A toy robot's head is turned by hand and should then stay put. Please design the friction piece that does this. About 60 mN·m of hold is wanted.

All distances are from the neck's axis. The neck ends in a fixed round flange of 16.5 mm radius and 2 mm height, which slopes to 1.5 mm at its rim. The head turns round it with 0.2 mm of radial play. In the head, a straight tunnel points at the flange: it opens at 17 mm and ends on a solid wall at 27.7 mm. It is 8.2 mm wide and 3.5 mm high at its mouth, and 8.0 by 3.1 mm at its end. The piece is pushed in by hand during assembly, without glue. The neck runs dry, indoors. One per robot, 100,000 a year.

Sixty mN·m at 16.5 mm is 3.6 N of friction, so the piece must press with about 4.5 N if rubber grips at 0.8. A plain rubber block can be spring and brake in one.

From the end wall to the flange is 11.2 mm. I make the block 12.2 mm long, so it is squeezed by 1.0 mm, or 0.8 when the neck's play is against it. Its section of 8 × 3 mm fills the tunnel, which keeps the block from buckling. A strain of 0.8/12.2 = 6.6% on 24 mm² then calls for a modulus near 3 MPa, a medium-soft NBR. The hold is to be tested, because the flange touches only part of the end face.

The shape is flat with 0.5 mm corners, so a steel-rule die cuts it from 3 mm sheet and no mould is needed.

The model, in build123d:

```python
"""Neck pad, lying flat. The origin is the middle of its underside; y runs along it toward the neck, whose axis is 21.6 away."""

from build123d import *

WALL = 1.6  # the wall on which the tunnel ends
NECK_D = 33
NECK_FLANGE = (163.4, 165.4)
HEAD_Z = 202
FACE_FLOOR = 29.3
NECK_PAD, NECK_SQUEEZE = (8, 3), 1.0  # it lies in a tunnel under the face; the neck's play takes 0.2 of the squeeze


def oblong(wide, high, r=0, at=(0, 0), angle=0):
    with BuildSketch() as outline:
        with Locations(at):
            if r:
                RectangleRounded(wide, high, r, rotation=angle)
            else:
                Rectangle(wide, high, rotation=angle)
    return outline.face()


FLOOR_BACK = FACE_FLOOR - WALL
NECK_PAD_AT = (NECK_FLANGE[0] - HEAD_Z, NECK_D / 2 - NECK_SQUEEZE)  # its underside, and its face
NECK_PAD_LONG = FLOOR_BACK - NECK_PAD_AT[1]

with BuildPart() as pad:
    extrude(oblong(NECK_PAD[0], NECK_PAD_LONG, 0.5), NECK_PAD[1], dir=(0, 0, 1))

result = pad.part
```
